This part closes the front of a clear, nitrogen-purged storage box and is the face that its door seals on. Heights are from the part's bottom edge, widths from its vertical centreline.

- Joins gas-tight to the front edges of an acrylic box, 435 wide and 334 high, with 6 mm walls all round.
- Trays 403 wide pass through it between heights 95 and 250. The opening is at least 220 high.
- A hollow rubber seal, 8.5 wide, presses on its front. The seal's outside is 431 x 292, centred at height 151. The door's latch pulls with about 95 N.
- A 28 x 10 display stands 1 mm behind it, centred at height 317 and 190 to the right, and must be readable.
- Washed with water and mild detergent at 15 to 35 °C.
- 300 a year.

The display has to be read through this part and the box is acrylic, so 6 mm clear cast acrylic suits: it cements to the walls with solvent. I rout it in one piece. Four strips would be cheaper in sheet but would put joints across the seal's path.

The opening is 406 wide, which gives a tray 1.5 mm a side. The seal's inner edge stands 207 from the centreline, so 4 mm of flat face remains inside it. In height the seal leaves 275 free, and I use 273. The corners have a 6 mm radius, which a router cutter can follow.

The side and bottom bars come out 14.5 wide. At the sides the seal's middle runs almost over the inner face of the wall, so the push has hardly any lever to bend the frame. The top bar is 46.5 high, and the display is read through it, above the door.

The model, in build123d:

```python
"""Front frame, drawn about its middle: y = 0 is 167 above its bottom edge, and z = 6 is its front face.

TOP, MID_Z and DOOR_Z are heights from the bench. The box stands on 3 mm runners, so they are 3 more than heights from the bottom edge.
"""

from build123d import *

WIDTH = 435
TOP = 337
WALL = 6
RUNNER_T = 3
HEIGHT = TOP - RUNNER_T
MID_Z = RUNNER_T + HEIGHT / 2
OPENING_W, OPENING_H, OPENING_R = 406, 273, 6  # a shelf passes with 1.5 a side
DOOR_Z = 154
CUT = Mode.SUBTRACT

with BuildPart() as p:
    with BuildSketch():
        Rectangle(WIDTH, HEIGHT)
        with Locations((0, DOOR_Z - MID_Z)):
            RectangleRounded(OPENING_W, OPENING_H, OPENING_R, mode=CUT)
    extrude(amount=WALL)

result = p.part
```
